A gripper picks up upright pins, 9.8 mm across, by their top 7 mm, and must centre them without marking them. We need its gripping pieces, two to a gripper, 1,000 a year. Take the gripper's centre line at its lower guide face as datum. With the gripper open, each jaw's outer face is 9 mm from the centre line and 8 mm wide. It ends 14 mm down, and has M3 threads 4.5 and 10.5 mm down. Above this face the jaw's slide juts out to 13 mm from the centre line, and reaches 1 mm below the datum. Each jaw closes by up to 3 mm with 30 N. The pin's top stands 23 mm down, and the jaws descend over it while open. The air is dry.

The piece bolts to the outside of the jaw, so below the jaw it has to step back in. It is 3.5 mm thick beside the jaw, then cranks 3 mm inward at 16 mm down. Open, the two faces are 12 mm apart and pass over the pin.

A 120° vee, 2 mm deep, centres the pin. It closes on it after 2.3 mm, so 0.7 mm of travel remains to keep the grip firm. The vee widens at the tip to guide in a pin that stands slightly off. The tip is 30 mm down, 7 mm below the pin's top. The widening takes the lowest 2.9 mm of that, so the vee holds the pin over 4.1 mm, all within its top 7 mm.

Brass is softer than a steel finger, so it is gentler on the pins, and it mills quickly. At the lower screw hole, 30 N × 14.6 mm on the 4.6 by 3.5 mm that is left gives about 47 MPa, well below yield. A 1.6 mm fillet eases the inner corner.

CAD program (CadQuery, mm):

```python
"""Finger. Its vee centres the pin, and widens at the tip. The origin is the brief's datum; y is up, and x leaves the centre line."""

from math import radians, tan
import cadquery as cq

CLEARANCE = {3: 3.4, 4: 4.5, 5: 5.5, 6: 6.6, 8: 9, 10: 11}  # ISO 273
JAW_STROKE = 3
FINGER_FACE, FINGER_CRANK, FINGER_TIP, VEE_ANGLE, VEE_DEPTH, VEE_LEAD = 6, -16, -30, 120, 2, 1

back, apex, flare = 6 + JAW_STROKE, FINGER_FACE + VEE_DEPTH, tan(radians(VEE_ANGLE / 2))

body = (
    cq.Workplane("XY")
    .polyline([(back, -1.5), (back + 3.5, -1.5), (back + 3.5, -20), (back + 1.5, FINGER_TIP), (FINGER_FACE, FINGER_TIP), (FINGER_FACE, FINGER_CRANK),
               (back, FINGER_CRANK)])
    .close()
    .extrude(4, both=True)
    .edges(cq.selectors.NearestToPointSelector((back, FINGER_CRANK, 0)))
    .fillet(1.6)
)

vee = (
    cq.Workplane("XZ", origin=(0, FINGER_CRANK + 2, 0))
    .polyline([(apex, 0), (apex - 3, 3 * flare), (apex - 3, -3 * flare)])
    .close()
    .extrude(FINGER_CRANK + 2 - FINGER_TIP)
)

lead = (
    cq.Workplane("XY", origin=(apex + VEE_LEAD, FINGER_TIP - 0.5, 0))
    .polyline([(0, 0), (-4, 4 * flare), (-4, 0)])
    .close()
    .revolve(360, (0, 0), (-1, 0))
)

holes = (
    cq.Workplane("YZ", origin=(back + 3.5, 0, 0))
    .pushPoints([(-4.5, 0), (-10.5, 0)])
    .circle(CLEARANCE[3] / 2)
    .extrude(-3.5)
)

result = body.cut(vee).cut(lead).cut(holes)
```
